Cover the thruster motor at the tail of an underwater vehicle with a smooth, free-flooding shell. x = 0 is the aft edge of the fin ring, on the propeller's axis.

- **Fin ring:** outer radius 99.5, with a step of radius 94 standing out to x = 6.
- **Seal housing:** front face at x = 110, outer radius 66. It is bolted on after the shell.
- **Motor can:** a flange of radius 72 up to x = 16, then radius 55 up to x = 46 and 50 beyond. Six M6 screw heads, 10 mm across, stand on that flange at radius 62, one of them exactly to port.
- **Rubber sleeve on the can:** radius 54, x = 46 to 102.

Service needs three things without removing the shell: the oil valve below at x = 31, a vent screw above at x = 31, and a gauge on the sleeve from below at x = 74. Those openings must stay in line. Twelve a year.

The shell needs no screws of its own. It slips over the fin ring's step, and the seal housing then traps it from behind. A 6.7 mm long seat of radius 94.3 centres the front. At the back, a 5 mm thick end wall closes in to 50.3 mm radius and centres it on the can.

Between them the cone runs from radius 99.5 to 66 with a wall of about 4.3 mm. Water stands on both sides, so only handling loads it. PA12 printing builds the inner steps and ribs in one piece, with no tool for 12 a year.

Two 3 mm ribs inside straddle the screw head on the port side with 0.5 mm of play each way. They stop the shell turning, so its holes stay over the fittings. The lower hole at x = 31 is 22 mm wide for the oil valve and also floods the shell. The other two are 12 mm.

CAD program (FreeCAD, mm):

```python
"""Cone fairing."""

import FreeCAD as App
import Part
from FreeCAD import Vector

HULL_R = 162
SEAM_X = 3508  # aft end cap to tail fairing
TAIL_SKIN = [(SEAM_X, HULL_R), (3560, 161), (3620, 158.5), (3690, 153.5), (3750, 147), (3820, 137.5), (3888, 126)]
FIN_RING_X = 3888
FIN_RING_L = 100
FIN_RING_R = (TAIL_SKIN[-1][1], 99.5)
FIN_AFT_FACE = 106
CONE_SEAT_R = 94
CAN_X = FIN_RING_X + FIN_AFT_FACE
SEAL_RING_X = 4098
RETAINER_X = 4137
RETAINER_END = 4168
HUB_X = 4170
HUB_END = 4205
CONE_R = {SEAL_RING_X: 66, RETAINER_X: 54, RETAINER_END: 44, HUB_X: 43.3, HUB_END: 31.5}
CAN_R, CAN_FLANGE, CAN_BOLT_R, CAN_COLLAR, CAN_PORT_X = 50, (72, 10), 62, (55, 40), 25
COMPENSATOR = (90, 2, 56)
CAP_HEAD = {3: (5.5, 2.5), 4: (7, 3), 5: (8.5, 4), 6: (10, 5), 8: (13, 6)}  # head, key


def radial(x, r, angles):
    return [App.Placement(Vector(0, 0, 0), App.Rotation(Vector(1, 0, 0), a)) * App.Placement(Vector(x, 0, r), App.Rotation())
            for a in angles]


def holes(places, d, depth):
    drill = Part.makeCylinder(d / 2, depth, Vector(0, 0, -depth))
    return [drill.transformed(p.toMatrix()) for p in places]


def section(outside, inside):
    """The half section of a turned piece."""
    points = [Vector(x, r, 0) for x, r in outside + inside[::-1]]
    return Part.Face(Part.makePolygon(points + points[:1]))


CONE_X = FIN_RING_X + FIN_RING_L
CONE_L = SEAL_RING_X - CONE_X

port_x, swell_x, rib_x = (CAN_X + x - CONE_X for x in (CAN_PORT_X, CAN_COLLAR[1] + COMPENSATOR[2] / 2, CAN_FLANGE[1] + 1))

rib_place = radial(rib_x, CAN_BOLT_R - 3, [90])[0]
core = Part.makeCone(FIN_RING_R[1] - 2, CONE_R[SEAL_RING_X] - 2, CONE_L - 0.3, Vector(0.3, 0, 0), Vector(1, 0, 0))
ribs = []
for side in (-1, 1):
    rib = Part.makeBox(22, 3, 40, Vector(0, side * (CAP_HEAD[6][0] / 2 + 2) - 1.5, 0))  # astride a bolt's head, they keep its holes in line
    ribs.append(rib.transformed(rib_place.toMatrix()).common(core))

cone = section([(0.3, FIN_RING_R[1]), (CONE_L, CONE_R[SEAL_RING_X])],
               [(0.3, CONE_SEAT_R + 0.3), (7, CONE_SEAT_R + 0.3), (7, CONE_SEAT_R - 1), (CONE_L - 5, CONE_R[SEAL_RING_X] - 3),
                (CONE_L - 5, CAN_R + 0.3), (CONE_L, CAN_R + 0.3)]).revolve(Vector(0, 0, 0), Vector(1, 0, 0), 360)
cone = cone.fuse(ribs).removeSplitter()
cone = cone.cut(holes(radial(port_x, FIN_RING_R[1], [180]), 22, 25))  # floods the cone, and reaches the fill valve
cone = cone.cut(holes(radial(port_x, FIN_RING_R[1], [0]) + radial(swell_x, FIN_RING_R[1], [180]), 12, 35))  # for the vent screw, and to gauge the compensator

result = cone
Part.show(result)
```
